- 600 a year, two in each ultra-high-vacuum cross.
- The part joins a small port to the side of the main tube, square to it.
- Datum: the main tube's axis. That tube is 63.5 mm outside, with a 35 mm hole where the branch sits.
- The outer end meets a socket shoulder 70.2 mm from the datum. The socket is 38.35 mm across and the passage beyond it 35 mm.
- A loose ring of 40.5 mm bore must slide over the branch to within 38 mm of the datum.
- A larger loose ring, of 67 mm bore, slides along the main tube until its back face lands on the side of the branch.
- The joint to the main tube is welded from inside, through the branch, and stitched outside. There is no port puller to raise a collar on the main tube.
- 1 bar of air presses from outside. Service runs from -200 to 450 °C.
- The nearest stock is 42.4 mm pipe.

A plain coped stub would sit on its 1.55 mm wall alone. This one widens at the foot to 42 mm along the main tube and 39.6 mm across it, which gives a seat 3.5 and 2.3 mm wide round the bore. The foot just fits inside the 42.4 mm pipe. That pipe needs a wall of about 5 mm: the common 3.6 mm wall leaves a 35.2 mm bore, already too wide.

The lathe turns the rest to 38.1 mm, for 0.25 mm of play in the socket, and bores 35 mm to match the hole and the port. The mill then copes the saddle to the main tube's radius and blends the foot with R2.5. The blend ends in a land 0.2 to 0.3 mm thick, since a feather edge would burn away at the stitches.

A band 0.2 mm high is left between 35 and 38 mm from the datum. The main tube's loose ring, when centred, lands on it and not on the blend; at 38.5 mm across, the band clears the branch's own ring. The outer end has a 0.2 mm chamfer to enter its socket. The material is 304, for welding without filler.

CAD program (build123d, mm):

```python
"""Branch tube. The main axis is X, and the branch rises along Z."""

from types import SimpleNamespace
from build123d import *

HEIGHT = 171.0  # between the faces of the flanges on the main tube
SPAN = 151.0  # between the faces of the flanges on the two branches
ROOT = 2.5  # radius of the blend
FOOT_ALONG, FOOT_ACROSS, TOE = 42.0, 39.6, 0.2  # the blend ends on this ellipse with a land, not a feather edge
BAND_AT, BAND_WIDTH, BAND_HEIGHT, BAND_SLOPE = 35.0, 3.0, 0.2, 0.8
LARGE = SimpleNamespace(  # CF63 flange
    d=113.5, thick=17.5, ring_thick=19.0, ring_bore=67.0, tube=63.5, bore=60.3,
    holes=8, hole=8.4, circle=92.2, recess=82.5, knife=77.2, setback=9.5,
    pocket=12.7, seat=78.6, relief=0.5)  # only tube and setback count here; setback is from the flange's face to the tube's end
SMALL = SimpleNamespace(  # CF40 (DN35) flange
    d=70.0, thick=12.7, ring_thick=12.7, ring_bore=40.5, tube=38.1, bore=35.0,
    holes=6, hole=6.7, circle=58.7, recess=48.3, knife=41.9, setback=5.3,
    pocket=7.6, seat=45.9, relief=0)  # only tube, bore and setback count here
EDGE_BREAK = 0.2
MAIN_LENGTH = HEIGHT - 2 * LARGE.setback
BRANCH_END = SPAN / 2 - SMALL.setback  # from the main axis
STANDING = (Align.CENTER, Align.CENTER, Align.MIN)


def band():
    """(r, z) over the band round a branch, from the main tube outward."""
    r, end = SMALL.tube / 2, BAND_AT + BAND_WIDTH
    return [(r, BAND_AT), (r + BAND_HEIGHT, BAND_AT + BAND_SLOPE), (r + BAND_HEIGHT, end - BAND_SLOPE), (r, end)]


with BuildPart() as tube:
    Cylinder(LARGE.tube / 2 + TOE, MAIN_LENGTH, rotation=(0, 90, 0))
    Cylinder(SMALL.tube / 2, BRANCH_END, align=STANDING)
    fillet(tube.edges().filter_by(GeomType.BSPLINE), ROOT)
    chamfer(tube.edges().sort_by(Axis.Z)[-1], EDGE_BREAK)
    with BuildSketch():
        Ellipse(FOOT_ALONG / 2, FOOT_ACROSS / 2)
    extrude(amount=BRANCH_END, mode=Mode.INTERSECT)
    Cylinder(LARGE.tube / 2, MAIN_LENGTH, rotation=(0, 90, 0), mode=Mode.SUBTRACT)
    with BuildSketch(Plane.XZ):
        Polygon(*band(), align=None)
    revolve()
    Cylinder(SMALL.bore / 2, BRANCH_END, align=STANDING, mode=Mode.SUBTRACT)

result = tube.part
```
